Three motor leads, each 3.5 mm thick, must run forward past the spinning bell of a drone's tail motor to a round socket, and must slide out of the tail together with the motor. Measured forward from the front face of the motor's mount and out from the motor's axis, the bell is 42 mm across and ends at 51 mm, the leads leave the motor's underside within the first 9 mm, the socket is 12 mm across and 14 long with its mating face at 95 mm, 17 mm below the axis, and the tail's narrowest bore has a radius of 28 mm. The motor turns at 8,000 rpm, a landing at 19 g puts about 1.5 N on the connector, and 120 are needed a year.

The leads have to be kept between bell and tail wall, where there is only 7 mm. A long channel with a collar at its end does this. I print it from PA12, which insulates and allows 1 mm walls.

The channel is 12 mm wide inside, so three leads lie side by side. Its floor covers the bell from 9 to 60 mm ahead of the mount, at a radius of 22.2 mm: 1.2 mm clear of the bell. That leaves 4.8 mm to the tail's bore for a 3.5 mm lead. The outer side stays open, since the tail closes it and the leads can be laid in.

A collar 8 mm long with a 12.2 mm bore takes the 12 mm socket, which is bonded in. A foot 28 mm wide is bonded to the mount. The whole part is trimmed to a radius of 27.6 mm, so it slides in with 0.4 mm to spare.

The model, in OpenSCAD:

```openscad
/* Lead guard. Bonded on the motor mount, it slides into the tail with it. It holds the motor's socket, and keeps the leads off the spinning bell.

The origin lies on the motor's axis, in the front face of the mount. z points aft and y down, so the guard lies at negative z.
TAIL, DUCT_Y and MOTOR_PLUG_AT are given in the drone's own frame: y aft from its nose, z up from the motor's axis. */

$fn = 96;

GLUE = 0.15;
PRINT_GAP = 0.3;
PLUG_D = 12;
SHELL = 1;
TAIL = [[58, 890], [53.5, 922], [43.5, 955], [34, 988], [29.5, 1022], [29, 1058]];  // radius, y
TAIL_END = TAIL[len(TAIL) - 1][1];
MOUNT_R = TAIL[len(TAIL) - 1][0] - SHELL - 0.1;
MOUNT_T = 8;
DUCT_Y = [990, 1041];
DUCT_W = 12;
DUCT_R = 22.2;
DUCT_WALL = 1;
MOTOR_PLUG_AT = [955, -17];
MOUNT_AT = TAIL_END - MOUNT_T;

seat = [0, -MOTOR_PLUG_AT[1], MOTOR_PLUG_AT[0] - MOUNT_AT + 2];
seat_h = 8;
half = DUCT_W / 2 + DUCT_WALL;
eps = 0.01;

module block(xs, ys, zs) {
    translate([xs[0], ys[0], zs[0]])
        cube([xs[1] - xs[0], ys[1] - ys[0], zs[1] - zs[0]]);
}

module duct() {
    difference() {
        block([-half, half], [DUCT_R, MOUNT_R], [seat[2], -GLUE]);
        block([-DUCT_W / 2, DUCT_W / 2], [0, MOUNT_R + eps], [seat[2] - eps, 0]);
    }
    block([-half, half], [DUCT_R, DUCT_R + DUCT_WALL], [for (y = DUCT_Y) y - MOUNT_AT]);
}

module guard() {
    intersection() {
        difference() {
            union() {
                duct();
                block([-2 * half, 2 * half], [DUCT_R, MOUNT_R], [-2, -GLUE]);  // foot
                translate(seat) {
                    block([-half, half], [0, MOUNT_R], [0, seat_h]);
                    cylinder(d = PLUG_D + 3, h = seat_h);
                }
            }
            translate(seat - [0, 0, eps])
                cylinder(d = PLUG_D + 0.2, h = seat_h + 2 * eps);
        }
        cylinder(r = MOUNT_R - PRINT_GAP, h = 2 * (MOUNT_AT - MOTOR_PLUG_AT[0]), center = true, $fn = 192);
    }
}

guard();
```
